Power, encoder and signal sockets of a rotary table sit on a plate that closes an opening in a sheet-steel box. The plate is lifted off whenever the motor hood is serviced, and the joint under it needs a seal.

- Box wall: 1.5 mm steel with an opening of 88 × 48 mm, corners 8 mm.
- Plate: 114 × 72 mm, corners 5 mm, 4 mm thick, centred on the opening. The seal should not show beyond it.
- Four M4 screws at 100 × 58 mm pull the plate down. Each passes through a steel ring, 7 mm across and 2 mm high, which sets the gap between plate and wall.
- The sockets' inner ends and their cables pass through the opening.
- Splashed with coolant, IP65, 5 to 40 °C.
- One per table, 1,000 tables a year.

The steel rings fix the gap at 2 mm, so the gasket's thickness alone decides how hard it seals. I use 3 mm closed-cell nitrile foam: it is squeezed by a third, and the thin box wall is not pushed out of shape as it would be by solid rubber. Nitrile resists the coolant, and closed cells do not let it soak through.

The outline is the plate's, 114 × 72 mm, and the window is the wall's, 88 × 48 mm. That gives a frame 12 to 13 mm wide that leaves the sockets and cables free.

The four holes are 7 mm, the size of the rings rather than of the screws. Foam caught under a ring would stop it from setting the gap, and the snug holes keep the rings in place while the plate is put on. Between each hole and the window 7.6 mm of foam remains, and 3.5 mm to the outer edge.

A steel-rule die cuts outline, window and holes in one stroke.

The model, in CadQuery:

```python
"""Connector gasket."""

import cadquery as cq

GASKET_T = 3
STOP_D = 7
PORT_W = 88
PORT_H = 48
PORT_CORNER = 8
SOCKETS_W = 114
SOCKETS_H = 72

sheet = cq.Workplane("XY").rect(SOCKETS_W, SOCKETS_H).extrude(GASKET_T).edges("|Z").fillet(5)
screws = cq.Workplane("XY").rarray(100, 58, 2, 2).circle(STOP_D / 2).extrude(GASKET_T)
port = cq.Workplane("XY").rect(PORT_W, PORT_H).extrude(GASKET_T).edges("|Z").fillet(PORT_CORNER)

gasket = sheet.cut(screws).cut(port)

result = gasket
```
